The lower end of an isolator leg's housing needs a cap that clamps a leaf spring and stops the moving shaft. Datum: the plane on which the spring's rim rests; heights are positive upwards.

- Spring: Ø52.85, 1.5 mm thick, clamped outside Ø41, free to move 2.2 mm inside that.
- The ring above presses on the spring with a Ø52.95 spigot; its Ø56 body starts at +3.5 mm.
- Six M3 × 55 screws from below, heads Ø5.5, on a 47 mm circle, first at 30°. Their threads start at +45.5 mm and are 7 mm deep.
- Two 3 mm dowels on that circle at 120° and 240° reach −2.25 mm.
- Shaft: Ø12, with a Ø21 flange and rubber ring whose lower face is at −7.5 mm. It must meet the cap after 1.1 mm, at 390 N.
- A sensor's top lies at −15.5 mm; leave spanner room above it.
- 12 a year.

Nearly every surface is round about one axis, so the cap is turned in 6061 and then drilled.

A Ø53 recess takes spring and spigot. Its wall ends at +3.3 mm, 0.2 mm short of the ring, so the screws clamp the spring and not the seam. Inside Ø41 the floor drops 2.6 mm, more than the spring's 2.2 mm.

The stop face lies at −8.6 mm, 1.1 mm below the rubber. It is the floor of a Ø25 well that clears the flange by 2 mm all round. The Ø14 hole leaves 1 mm round the shaft. Where the outside slopes past the well's edge, about 1.8 mm of metal remains; 390 N shears it at 2.8 MPa. Bending counts for more: the rubber presses about 3.5 mm inside that edge, which makes 390 × 3.5 / (π × 25) = 17 N mm on each mm of it and about 33 MPa, an eighth of the yield of 6061-T6.

The screw heads sink into Ø6 bores and bear at −3.5 mm, which puts 6 mm of screw into the threads. The dowel holes are Ø3.1 and 3.5 mm deep. The outside tapers to a Ø20 nose and ends at −11 mm, so 4.5 mm stays open for the spanner.

The part in CadQuery (millimetres):

```python
"""End cap, nose down. Z = 0 is the nose's end face; the brief's datum lies at Z = 11.

The Z_ constants are heights along the whole leg, where that datum is at 85.5.
"""

import math
import cadquery as cq

EDGE = 0.4  # chamfer on turned edges
CLEAR = {3: 3.4, 5: 5.5, 8: 9}
CAN_D, CAN_BORE = 56, 41
SPIGOT_D = 53
SPIGOT_H = 2
SEAM = 0.2
RIM_SCREW = 3
RIM_SCREWS = 6
RIM_PCD = 47
RIM_START = 30
RIM_BORE = 6
PIN_SLIP = 3.1
PIN_ANGLES = (120, 240)
PIN_DEPTH = 3.5
CAP_NOSE_D = 20
CAP_LIP, CAP_WELL_D, CAP_ROOM = 2.4, 25, 2.6
STOP_HOLE_D = 14  # leaves 1 of air round the shaft
DIAPHRAGM_T = 1.5
Z_CAP = 74.5
Z_CAP_RIM = 79
Z_RING = 89
Z_RIM_SCREW = 82
Z_HUB = Z_RING - SPIGOT_H
Z_LOWER_DIAPHRAGM = Z_HUB - DIAPHRAGM_T


def cosd(angle):
    return math.cos(math.radians(angle))


def sind(angle):
    return math.sin(math.radians(angle))


def rims(body, *places):
    """The round edges about Z at each (diameter, z)."""
    return body.edges("%CIRCLE").filter(
        lambda e: any(abs(2 * e.radius() - d) < 1e-3 and (e.Center() - cq.Vector(0, 0, z)).Length < 1e-3
                      for d, z in places))


def on_rim(*angles):
    """Points on the circle of the rim screws."""
    return [(RIM_PCD / 2 * cosd(a), RIM_PCD / 2 * sind(a)) for a in angles]


rim, clamp, top = Z_CAP_RIM - Z_CAP, Z_LOWER_DIAPHRAGM - Z_CAP, Z_RING - SEAM - Z_CAP
cap = (
    cq.Workplane("XZ")
    .polyline([
        (STOP_HOLE_D / 2, 0),
        (CAP_NOSE_D / 2, 0),
        (CAN_D / 2, rim),
        (CAN_D / 2, top),
        (SPIGOT_D / 2, top),
        (SPIGOT_D / 2, clamp),
        (CAN_BORE / 2, clamp),
        (CAN_BORE / 2, clamp - CAP_ROOM),
        (CAP_WELL_D / 2, clamp - CAP_ROOM),
        (CAP_WELL_D / 2, CAP_LIP),
        (STOP_HOLE_D / 2, CAP_LIP),
    ])
    .close()
    .revolve(360, (0, 0, 0), (0, 1, 0))
)
cap = rims(cap, (CAN_D, top), (SPIGOT_D, top), (CAN_BORE, clamp), (STOP_HOLE_D, CAP_LIP)).chamfer(EDGE)

screws = cq.Workplane("XY", origin=(0, 0, Z_RIM_SCREW - Z_CAP)).polarArray(RIM_PCD / 2, RIM_START, 360, RIM_SCREWS)
pins = cq.Workplane("XY", origin=(0, 0, clamp)).pushPoints(on_rim(*PIN_ANGLES))
cap = (
    cap
    .cut(screws.circle(CLEAR[RIM_SCREW] / 2).extrude(top, combine=False))
    .cut(screws.circle(RIM_BORE / 2).extrude(-top, combine=False))
    .cut(pins.circle(PIN_SLIP / 2).extrude(-PIN_DEPTH))
)

result = cap
```
